- Carries the video antenna behind the tail of a quadcopter and guides the battery leads upward.
- Datum: rear deck's upper face, on the centre line, with y counted rearward from the craft's centre.
- Two hexagon posts, 5 mm across flats, stand at (±11.5, 72). The roof plate closes them off at z = 20.
- Antenna socket: SMA, 6.35 mm thread 10 mm long, with an 8 mm hexagon flange 2 mm thick below. The nut is 2 mm, and the antenna's plug needs 4.5 mm of thread.
- The socket must not turn when the antenna is screwed on.
- Two 3.8 mm leads, already soldered, rise at (±2, 76).
- Propellers turn above z = 17; stay within x = ±22.
- The antenna set weighs 9 g and stands 66 mm above the roof's underside; turns reach 8 g.
- 150 a year.

The posts and the roof can do the fastening. Two sleeves slide over the posts, and at 19.8 mm high they are trapped under the roof with 0.2 mm to spare. Their round bores clear the hexagon's corners by 0.2 mm.

A shelf 3 mm thick joins the sleeves at the top and runs back to the antenna at y = 88, clear of the roof plate. Two 2 mm ribs slope down to the sleeves and brace it. With shelf and nut on the thread, 5 mm is left for the plug.

Under the shelf a hexagon pocket, 8.3 mm across flats and 2 deep, keeps the socket from turning.

The leads can't be threaded through a hole once they are soldered. So their slot opens forward through a 3 mm throat, and each lead is squeezed in.

PA12 powder makes all this in one piece without a mould. It is printed upside down, on its shelf.

CAD program (CadQuery, mm):

```python
"""Antenna holder. Slides over the rear posts; its shelf carries the SMA socket, keyed in a hexagon pocket, and guides the battery leads, which are pressed in through a throat"""

import math
import cadquery as cq

SIDES = (-1, 1)
SHORT_POST = 20
PRINT_PLAY = 0.2  # a side, between a print and what it slides over
POST_D = 5
POST_CORNERS = POST_D / math.cos(math.radians(30))  # the short posts are hexagon bar
TAIL_POST = (11.5, 72)
ANTENNA_Y, LEAD_Y = 88, 76
HOLDER_D, HOLDER_T, HOLDER_NOSE, HOLDER_RIB = 8.4, 3, 13, 2
HOLDER_H = SHORT_POST - PRINT_PLAY
SMA_D = 6.35
SMA_HEX = 8
SMA_NUT_H = 2
SMA_POCKET = SMA_HEX + 0.3  # across its flats
LEAD_D, LEAD_THROAT = 3.8, 3
LEAD_X = LEAD_D / 2 + 0.1


def pair(x, y):
    return [(side * x, y) for side in SIDES]


x, y = TAIL_POST
lead_y = LEAD_Y - 2 * PRINT_PLAY
shelf = cq.Workplane("XY", origin=(0, 0, HOLDER_H - HOLDER_T))
nose = (
    shelf.transformed(offset=(0, ANTENNA_Y, -SMA_NUT_H))
    .circle(HOLDER_NOSE / 2)
    .extrude(SMA_NUT_H + HOLDER_T)
)
pocket = (
    shelf.transformed(offset=(0, ANTENNA_Y, -SMA_NUT_H), rotate=(0, 0, 30))
    .polygon(6, SMA_POCKET / math.cos(math.radians(30)))
    .extrude(SMA_NUT_H)
)
holder = (
    shelf.polyline([(-x - HOLDER_D / 3, y - 1), (x + HOLDER_D / 3, y - 1), (x + HOLDER_D / 3, y + 2), (HOLDER_NOSE * 0.4, ANTENNA_Y + 3),
                    (-HOLDER_NOSE * 0.4, ANTENNA_Y + 3), (-x - HOLDER_D / 3, y + 2)])
    .close()
    .extrude(HOLDER_T)
    .union(nose)
    .cut(shelf.center(0, lead_y).slot2D(2 * LEAD_X + LEAD_D + 6 * PRINT_PLAY, LEAD_D + 6 * PRINT_PLAY).extrude(HOLDER_T))
    .cut(shelf.center(0, lead_y - HOLDER_D / 2).rect(LEAD_THROAT, HOLDER_D).extrude(HOLDER_T))
    .cut(shelf.center(0, ANTENNA_Y).circle(SMA_D / 2 + PRINT_PLAY).extrude(HOLDER_T))
    .cut(pocket)
)
for side in SIDES:
    toward = cq.Vector(side * HOLDER_NOSE / 2 - side * x, ANTENNA_Y - 3 - y, 0)
    rib = (
        cq.Workplane(cq.Plane(origin=(side * x, y, 0), xDir=toward, normal=toward.cross(cq.Vector(0, 0, 1))))
        .polyline([(0, 0), (HOLDER_D / 3, 0), (toward.Length, HOLDER_H - HOLDER_T), (0, HOLDER_H - HOLDER_T)])
        .close()
        .extrude(HOLDER_RIB / 2, both=True)
    )
    holder = holder.union(rib)
posts = cq.Workplane("XY").pushPoints(pair(x, y))
holder = (
    holder.union(posts.circle(HOLDER_D / 2).extrude(HOLDER_H))
    .cut(posts.circle(POST_CORNERS / 2 + PRINT_PLAY).extrude(HOLDER_H))
)

result = holder
```
